At the moving end of a bellows, the silicone lip is gripped between the tool flange and this part, which sits on the shaft inside the bellows.

- Datum: front face of the shaft's collar, 20 mm across; z forward
- Shaft: 18 mm diameter in front of the collar
- Flange: its clamping face is at z = 2.95; a 29 mm step inside the lip reaches back to z = 2.10
- Lip: 29.4 mm bore, 1.2 mm thick, flat out to 32 mm; squeezed by 0.25 mm
- Bellows folds: 33 mm clear inside
- Behind it, on the housing wall, sit four M2 cap screws with 3.8 mm heads, on a 25 mm circle at 45°. They are put in and tightened after this part is in the bellows, before the flange goes on
- 200 a year, light, in dry air

The flange's face stands 2.95 mm in front of the collar and the squeezed lip takes 0.95 mm. So the ring is 2 mm thick, and the collar and flange set the squeeze between them. The flange's step stays 0.1 mm clear, so it never takes the clamping force from the lip.

The outside is 32 mm, to press the full width of the lip and pass inside the folds. The bore is 18.1 mm, an easy slide on the shaft.

The wall screws would be out of reach behind a plain ring. Four holes of 4.2 mm let their 3.8 mm heads through. On the 25 mm circle each hole ends at 14.6 mm radius, just inside the lip's edge at 14.7 mm, so the lip rests on unbroken metal.

A flat ring is quick work: turned from 6061 tube, parted off, drilled and anodised, with the back edges chamfered.

The model, in FreeCAD:

```python
"""Cuff ring. Its back lies on the shaft's collar at z = 0."""

import math
import FreeCAD as App
import Part
from FreeCAD import Vector

LEAD_IN = 0.3
SHAFT_D = 18
LIP_RING_D = 32
LIP_PCD = 25
LIP_SCREWS = [(LIP_PCD / 2 * math.cos(math.radians(a)), LIP_PCD / 2 * math.sin(math.radians(a))) for a in range(45, 360, 90)]
CUFF_RING_T, CUFF_RING_PLAY, ACCESS_D = 2, 0.1, 4.2  # the four screws on the housing wall go in through the cuff ring

ring = Part.makeCylinder(LIP_RING_D / 2, CUFF_RING_T)
ring = ring.cut(Part.makeCylinder((SHAFT_D + CUFF_RING_PLAY) / 2, CUFF_RING_T))
ring = ring.makeChamfer(LEAD_IN, [e for e in ring.Edges if e.CenterOfMass.z < 0.01])
ring = ring.cut([Part.makeCylinder(ACCESS_D / 2, CUFF_RING_T, Vector(x, y, 0)) for x, y in LIP_SCREWS])

result = ring
Part.show(result)
```
